One of two folding blades on a drone rotor that turns anticlockwise seen from above. Datum: the blade's pivot axis, x outward, +y leading, z up, in mm.

- Pivot pin of 3, standing 6 from the rotor axis, between a plate at z 16.7 and a cap at z 19.1. Both end at x 3.5.
- A hub boss, 4.6 across, stands on the rotor axis. The blade swings back at least 116° either way for stowing.
- Rotor radius 57.
- About 0.2 N of lift a blade at 6,500 rpm; drag of the whole rotor no more than 3.9 N mm.
- The motor housing below reaches z 13.2.
- It will hit walls and fingers: it should bend rather than splinter.
- 800,000 a year.

PP bends and recovers where a stiffer plastic would snap, and it is light. A blade of about 0.52 g, centred 27 mm from the rotor axis, pulls 6.5 N at full speed. The eye, 6 mm wide with a 3.2 mm bore, carries that over 2 x 1.4 x 2.2 mm at 1.1 MPa.

The eye is flat and 2.2 mm thick, which leaves 0.2 mm in its gap. Twist begins only beyond x 4.5, clear of plate and cap while the blade stands out. Folded past about 106° toward its trailing side, its corner rides up on the plate, by some 0.15 mm at 116°; the gap of 0.2 mm just allows that. The chord grows to about 15 mm near x 17, then narrows toward the tip. Pitch falls from about 24° to 13°, because the tip moves faster and needs less angle for the same lift. Thickness drops to 0.85 mm at the tip, where mass adds most to the pull. The lowest trailing edge stays near z 13.9, above the housing.

A slight camber adds lift, and the blunt edges fill well and are kinder to fingers. The tip is raked. A two-plate mould parts along the twisted edges.

The part in build123d (millimetres):

```python
"""Blade B."""

import math
from functools import cache
from build123d import *

RIB_DRAFT = 0.6  # ribs, bosses and bores
PLAY = 0.2  # between mouldings that move
COLLAR_TOP = 13.2
END_FLOAT = 0.2  # the rotor's play along its axis
BUSH_L = 2.0
BUSH_Z = (5.1, COLLAR_TOP - 1.9)
HUB_FOOT = BUSH_Z[1] + BUSH_L + END_FLOAT
BLADE_Z, BLADE_T, BLADE_PIVOT, BLADE_EYE, PIN_D = 16.7, 2.2, 6.0, 6.0, 3.0
CAP_Z = BLADE_Z + BLADE_T + PLAY
CAP_T = 2.4
ROTOR_R = 57.0
BLADE = [(4.5, 3, -3, 0, BLADE_T, 0), (7.6, 3.7, -4, 11, 1.8, 0.2), (10.7, 4.9, -6, 20, 1.4, 0.5), (13.8, 5.7, -7.6, 24, 1.2, 0.7), (16.9, 6, -8, 23.5, 1.1, 0.8),
         (23.1, 5.9, -7.6, 21, 1.0, 0.8), (32.4, 5.3, -6.5, 17.5, 0.95, 0.7), (41.7, 4.6, -5.3, 15, 0.9, 0.55), (ROTOR_R - BLADE_PIVOT, 3.9, -4, 13, 0.85, 0.4)]
BLADE_STEP = 1.55  # between the sections of its loft
CUT = Mode.SUBTRACT


def bend(point):
    return point[2] if len(point) > 2 else 0


def inset(points, by):
    """The outline moved inward; by is one size, or one for each edge."""
    edges = list(zip(points, points[1:] + points[:1]))
    way = math.copysign(1, sum(p[0] * q[1] - q[0] * p[1] for p, q in edges))
    sizes = by if isinstance(by, list) else [by] * len(points)
    normals = [math.atan2(q[1] - p[1], q[0] - p[0]) + way * math.pi / 2 for p, q in edges]
    moved = []
    for k, p in enumerate(points):
        a, b = normals[k - 1] + math.radians(bend(points[k - 1])) / 2, normals[k] - math.radians(bend(p)) / 2
        if abs(math.sin(b - a)) < 0.02:
            dx, dy = sizes[k] * math.cos(b), sizes[k] * math.sin(b)
        else:
            dx = (sizes[k - 1] * math.sin(b) - sizes[k] * math.sin(a)) / math.sin(b - a)
            dy = (sizes[k] * math.cos(a) - sizes[k - 1] * math.cos(b)) / math.sin(b - a)
        moved.append((p[0] + dx, p[1] + dy, bend(p)))
    return moved


def sketch(points, z=0, plane=Plane.XY):
    """The face inside an outline of lines and arcs."""
    edges = []
    for p, q in zip(points, points[1:] + points[:1]):
        a, b = Vector(p[0], p[1], z), Vector(q[0], q[1], z)
        middle = (a + b) / 2 + Vector(b.Y - a.Y, a.X - b.X) * math.tan(math.radians(bend(p)) / 4) / 2
        edges.append(Edge.make_three_point_arc(a, middle, b) if bend(p) else Edge.make_line(a, b))
    return plane * Face(Wire(edges))


def lean(height, draft=RIB_DRAFT):
    return abs(height) * math.tan(math.radians(draft))


def stack(*levels, plane=Plane.XY):
    """A solid through outlines at several heights: (outline, z), ..."""
    return Solid.make_loft([sketch(points, z, plane).outer_wire() for points, z in levels], ruled=True)


def prism(points, z0, z1, draft=RIB_DRAFT, plane=Plane.XY):
    """The outline at z0, drawn to z1; it narrows by the draft."""
    return stack((points, z0), (inset(points, lean(z1 - z0, draft)), z1), plane=plane)


def pin(at, d, tip, root, draft=RIB_DRAFT):
    """A boss or core pin of diameter d at its tip; it thickens toward its root."""
    plane = Plane((*at[:2], tip), x_dir=(1, 0, 0), z_dir=(0, 0, root - tip))
    if not draft:
        return Solid.make_cylinder(d / 2, abs(root - tip), plane)
    return Solid.make_cone(d / 2, d / 2 + lean(root - tip, draft), abs(root - tip), plane)


def bore(at, d, z0, z1):
    return pin(at, d, z0, z1, 0)


def blade_rows():
    """The blade's table at even steps, smoothed: a loft through uneven sections bulges."""
    def row(x):
        x = min(max(x, BLADE[0][0]), BLADE[-1][0])
        a, b = next((a, b) for a, b in zip(BLADE, BLADE[1:]) if x <= b[0])
        return [u + (v - u) * (x - a[0]) / (b[0] - a[0]) for u, v in zip(a, b)]
    count = round((BLADE[-1][0] - BLADE[0][0]) / BLADE_STEP)
    places = [BLADE[0][0] + k * BLADE_STEP for k in range(1, count)]
    return [BLADE[0], *([(u + 2 * v + w) / 4 for u, v, w in zip(row(x - BLADE_STEP), row(x), row(x + BLADE_STEP))] for x in places), BLADE[-1]]


def blade_section(row, wider=0.0, under=0.0):
    """A cambered section with blunt edges; with under, the mould steel below its middle line."""
    x, lead, trail, pitch, thick, camber = row
    middle = BLADE_Z + BLADE_T / 2
    edge = thick - 0.4 * camber
    at = lambda y, rise: Vector(x, -y, middle + y * math.tan(math.radians(pitch)) + rise)
    line = lambda s: [at(lead, s * edge / 2), at((lead + trail) / 2, camber + s * thick / 2), at(trail, s * edge / 2)]
    if under:
        a, b, c = line(0)
        ring = [c, c + Vector(0, wider), Vector(x, c.Y + wider, -under), Vector(x, a.Y - wider, -under), a - Vector(0, wider), a]
        return Wire([Edge.make_spline([a, b, c])] + [Edge.make_line(p, q) for p, q in zip(ring, ring[1:])])
    top, bottom = line(1), line(-1)
    return Wire([Edge.make_spline(top), Edge.make_line(top[2], bottom[2]), Edge.make_spline(bottom[::-1]), Edge.make_line(bottom[0], top[0])])


def handed(part, hand):
    if hand > 0:
        return part
    with BuildPart() as other:
        add(part)
        mirror(about=Plane.XZ, mode=Mode.REPLACE)
    return other.part


@cache
def make_blade_a():
    """A folding blade of the clockwise rotors, about its pivot. It leads with -y."""
    tip, lead, trail = BLADE[-1][:3]
    with BuildPart() as blade:
        add(Solid.make_loft([blade_section(row) for row in blade_rows()]))
        add(prism([(0, BLADE_EYE / 2, 180), (0, -BLADE_EYE / 2), (BLADE[0][0], -BLADE_EYE / 2), (BLADE[0][0], BLADE_EYE / 2)], BLADE_Z, BLADE_Z + BLADE_T, 0))
        add(bore((0, 0), PIN_D + PLAY, BLADE_Z, CAP_Z), mode=CUT)
        add(prism([(tip - 3.5, -lead - 2), (tip + 0.1, 2 - trail), (tip + 2, 2 - trail), (tip + 2, -lead - 2)], HUB_FOOT, CAP_Z + CAP_T, 0), mode=CUT)  # raked tip
    return blade.part


@cache
def make_blade_b():
    return handed(make_blade_a(), -1)


def row(at, count, pitch):
    return [(at[0] + (k - (count - 1) / 2) * pitch, at[1]) for k in range(count)]


result = make_blade_b()
```
